Please design the upright of a welding robot's stand. It is welded between a floor plate, 440 mm square, and a top plate, 290 mm square; their facing surfaces are 452 mm apart and their centres in line. The robot's four foot bolts stand on a 246 mm square in the top plate, and their pull should pass straight down into the upright.

Worst load: 2 kN m of tipping in any direction and 2 kN m of twist about the vertical. The tool works 1.4 m from the centre, so stiffness decides. Four gussets will be welded to the lower sides and need flat faces. Volume is 1,000 a year, painted after welding.

A closed section resists both tipping and twist, and the gussets need flats, so I take square tube instead of round. With 250 mm sides its corners lie almost under the bolts at ±123 mm, so the top plate hardly bends between bolt and wall.

With 8 mm walls and rounded corners I is 7.3 × 10⁷ mm⁴, and 2 kN m gives under 5 MPa even over a corner. Size follows stiffness: over 452 mm the tube bends by 0.06 mrad, or 0.08 mm at the tool. A 100 × 8 mm tube would bend nearly twenty times as far.

S235 tube is stock and welds without preheating at this wall. The only operation is a square saw cut at each end, 452 mm apart. There are no holes, and the outside corners keep the tube's R16.

The model, in build123d:

```python
"""Pedestal column."""

from build123d import *

PEDESTAL_H = 500
PLATE_T = 20
COLUMN_SIDE, COLUMN_WALL, COLUMN_R = 250, 8, 16
TOP_T = 28
COLUMN_H = PEDESTAL_H - PLATE_T - TOP_T

with BuildPart() as column:
    with BuildSketch():
        RectangleRounded(COLUMN_SIDE, COLUMN_SIDE, COLUMN_R)
        RectangleRounded(COLUMN_SIDE - 2 * COLUMN_WALL, COLUMN_SIDE - 2 * COLUMN_WALL, COLUMN_R - COLUMN_WALL, mode=Mode.SUBTRACT)
    extrude(amount=COLUMN_H)

result = column.part
```
